This is the hinge pin of a swinging arm that hangs about 670 mm down to its gripper. Take the middle of the fork as zero, along the pin.

The fork's cheeks have 12 H7 bores from 20.2 to 25 mm on either side. Outside them are recesses 22 mm across and 5 mm deep. A loose disc, 19 mm across and 2 mm thick with a 5.5 mm hole, sits in each recess and has to be pulled hard against the cheek. Between the cheeks the arm turns on two oil-soaked bronze bushes, 12 H7, from 8 to 20 mm on either side.

The arm swings 32° and back every 6 s. The pin itself must not turn in the fork. A person leaning on the gripper puts 100 N·m across the hinge. Play shows at the gripper, so keep it small. We need 24 a year.

A bronze bush wants a hard, smooth journal, so the pin is turned from 16MnCr5, case-hardened and ground to 11.98 mm. The 0.02 mm of play over bushes 28 mm apart lets the gripper move about 0.02 × 670 / 28 = 0.5 mm either way. That is the least: H7 lets a bush's bore be 0.018 mm larger, and 0.038 mm of play makes it 0.9 mm.

It is 49.9 mm long, 0.1 mm less than the distance between the recess floors. The discs therefore meet the cheeks before the pin's ends, and clamp the pin so that it can't turn. An M5 thread 10 mm deep in each end takes the screw that pulls the disc. The threads are plugged during hardening so that they stay soft.

Leaning on the gripper loads each cheek with 100 / 0.045 = 2.2 kN. That bends the pin with 19 N·m at the bush, about 112 MPa. Both ends have a 0.5 mm chamfer to start them in the bores.

CAD program (CadQuery, mm):

```python
"""Pivot pin. A little shorter than the distance between the fork's recess floors, so that the discs grip the cheeks and it can't turn."""

import cadquery as cq

PITCH = {3: 0.5, 4: 0.7, 5: 0.8, 6: 1, 8: 1.25, 10: 1.5}  # metric coarse
POINT = 0.182  # height of a 140 degree drill point, in diameters
LEAD = 0.5
FORK_D = 60
RECESS_DEEP = 5
PIVOT = 12
PIVOT_PLAY = 0.02
PIN_SHORT = 0.1
PIVOT_L = FORK_D - 2 * RECESS_DEEP


def turned(*outline):
    """A body of revolution about z through (diameter, z) corners."""
    return (
        cq.Workplane("XZ")
        .polyline([(d / 2, z) for d, z in outline])
        .close()
        .revolve(360, (0, 0, 0), (0, 1, 0))
    )


def tapped(m, depth):
    """A blind thread, with its core hole two pitches deeper."""
    core, floor = round(m - PITCH[m] + 0.01, 1), -depth - 2 * PITCH[m]
    return turned((0, 0), (m, 0), (m, -depth), (core, -depth), (core, floor), (0, floor - POINT * core))


length = PIVOT_L - PIN_SHORT
thread = tapped(5, 10).translate((0, 0, length / 2))
pin = (
    cq.Workplane("XY")
    .circle((PIVOT - PIVOT_PLAY) / 2)
    .extrude(length / 2, both=True)
    .faces("<Z or >Z")
    .edges()
    .chamfer(LEAD)
    .cut(thread)
    .cut(thread.mirror("XY"))
)

result = pin
```
